- The upright axis on which a vehicle's drive unit swivels ±90°. Heights count from the rocking pin's axis at its foot.
- Rocking pin: 16 diameter, horizontal, between two bush faces 58 apart; ±3° of rock.
- Below: two bearing housings, 58 diameter, axes 47 down, starting 10 each side of the middle. They should stop the rocking.
- Two bearings 40 × 80 × 18, 12 apart, the lower one starting at 72. The carrier around them starts at 64.
- Above them: an angle ring, bore 40, 18 high, then an M40 × 1.5 nut, 11 high.
- Two 11 mm cables and one of 5 mm come down from the top and leave fore and aft, through lined holes of 30.
- A 12 mm dowel at 52, square to the pin, meets the swivel's end stops.
- Load: 450 N of traction at the floor, 122 below the datum. 150 a year.

The cables size this piece, not the load. Their lined passage needs a 30 mm bore, which leaves 5 mm of wall inside the 40 mm bearings. Traction bends it there with 450 N × 0.203 m = 91 N m, only about 21 MPa in C45.

It is turned from bar, with seat, thread and bore in one chucking so that they run true. The bearing seat is ground to 40.01 mm; above it the diameter drops to 39.98 mm so that the angle ring slips on.

The foot is 70 mm across, with flats milled to 57.4 mm for 0.3 mm of play at each bush. It ends 16.2 mm below the pin. Level, that clears the housings by 1.8 mm; at 3° the rim, 35 mm out, comes down by the same 1.8 mm and stops. The bore ends 24 mm above the pin's axis, leaving 16 mm solid over the pin's hole, and a cross hole opens it fore and aft.

The part in CadQuery (millimetres):

```python
"""Spindle. Here z counts from the floor; the rocking pin's axis, the brief's datum, lies at z = 122."""

import math
import cadquery as cq

LEAD_IN = 0.5
SEAT_TIGHT = 0.01  # ground bearing seats, k5
ROCK = 3
WHEEL_D = 150
AXLE_Z = WHEEL_D / 2
HUB_D = 58
WALL_Y = 32
ROCKER_Z, ROCKER_D, ROCKER_BUSH = 122, 16, (16, 22, 16, 28, 3)  # bore, outside, length, flange, its thickness
ROCKER_PLAY = 0.3  # at each side, for the welded cradle
SWIVEL_BEARING, SWIVEL_GAP = (40, 80, 18), 12  # 6208
CARRIER_Z = 186
SWIVEL_ZS = (CARRIER_Z + 8, CARRIER_Z + 8 + SWIVEL_BEARING[2] + SWIVEL_GAP)
SWIVEL_SEAT = SWIVEL_ZS[1] + SWIVEL_BEARING[2]
FOOT_D, FOOT_TOP, SHOULDER_D = 70, 183, 50
FOOT_FLAT = WALL_Y - ROCKER_BUSH[4] - ROCKER_PLAY
FOOT_Z = round(ROCKER_Z - (ROCKER_Z - AXLE_Z - HUB_D / 2 - FOOT_D / 2 * math.sin(math.radians(ROCK))) / math.cos(math.radians(ROCK)), 2)
CABLE_BUSH = (26, 30, 14, 34, 2)  # one lines the bore's mouth and one each port
SPINDLE_BORE, SPINDLE_BORE_Z, PORT_Z = CABLE_BUSH[1], 146, 164
RING_H = 18
SPINDLE_NUT_Z, SPINDLE_NUT_H = SWIVEL_SEAT + RING_H, 11
SPINDLE_TOP = SPINDLE_NUT_Z + SPINDLE_NUT_H + 2
FINGER_Z = 174
FINGER_IN = 14
DOWEL_D = 12
DOWEL_SEAT = DOWEL_D - 0.03
UP = (0, 0, 1)
BACK = (0, 1, 0)


def half_section(points):
    """Half of a round piece's section, from (diameter, z) points, to revolve about z."""
    return cq.Workplane("XZ").polyline([(d / 2, z) for d, z in points]).close()


SPINDLE_RELIEF = (37.6, 3)
SPINDLE_D = SWIVEL_BEARING[0]
SPINDLE_SEAT, SPINDLE_SLIP = SPINDLE_D + SEAT_TIGHT, SPINDLE_D - 0.02  # the magnetic ring slips on above the bearings

relief = SPINDLE_NUT_Z - SPINDLE_RELIEF[1]
spindle = half_section([
    (0, FOOT_Z), (FOOT_D, FOOT_Z), (FOOT_D, FOOT_TOP - 1), (FOOT_D - 2, FOOT_TOP), (SHOULDER_D, FOOT_TOP), (SHOULDER_D, SWIVEL_ZS[0]), (SPINDLE_SEAT, SWIVEL_ZS[0]),
    (SPINDLE_SEAT, SWIVEL_SEAT), (SPINDLE_SLIP, SWIVEL_SEAT), (SPINDLE_SLIP, relief), (SPINDLE_RELIEF[0], relief), (SPINDLE_RELIEF[0], SPINDLE_NUT_Z), (SPINDLE_D, SPINDLE_NUT_Z),
    (SPINDLE_D, SPINDLE_TOP - 1.2), (SPINDLE_D - 2.4, SPINDLE_TOP), (SPINDLE_BORE + 2 * LEAD_IN, SPINDLE_TOP), (SPINDLE_BORE, SPINDLE_TOP - LEAD_IN),
    (SPINDLE_BORE, SPINDLE_BORE_Z), (0, SPINDLE_BORE_Z),
]).revolve(360, (0, 0, 0), (0, 1, 0))

# flats between the rocker's bushes
flats = (
    cq.Workplane("XY", origin=(0, 0, FOOT_TOP))
    .rarray(1, 2 * FOOT_FLAT + 20, 1, 2)
    .rect(FOOT_D, 20)
    .extrude(-FOOT_TOP)
)
rocker_hole = cq.Workplane("XZ", origin=(0, 0, ROCKER_Z)).circle(ROCKER_D / 2).extrude(FOOT_D, both=True)
# the cables leave here, fore and aft
ports = cq.Workplane(cq.Plane((0, 0, PORT_Z), UP, BACK)).circle(CABLE_BUSH[1] / 2).extrude(FOOT_D, both=True)
finger_hole = cq.Workplane("YZ", origin=(FOOT_D / 2, 0, FINGER_Z)).circle(DOWEL_SEAT / 2).extrude(-FINGER_IN)

result = spindle.cut(flats).cut(rocker_hole).cut(ports).cut(finger_hole)
```
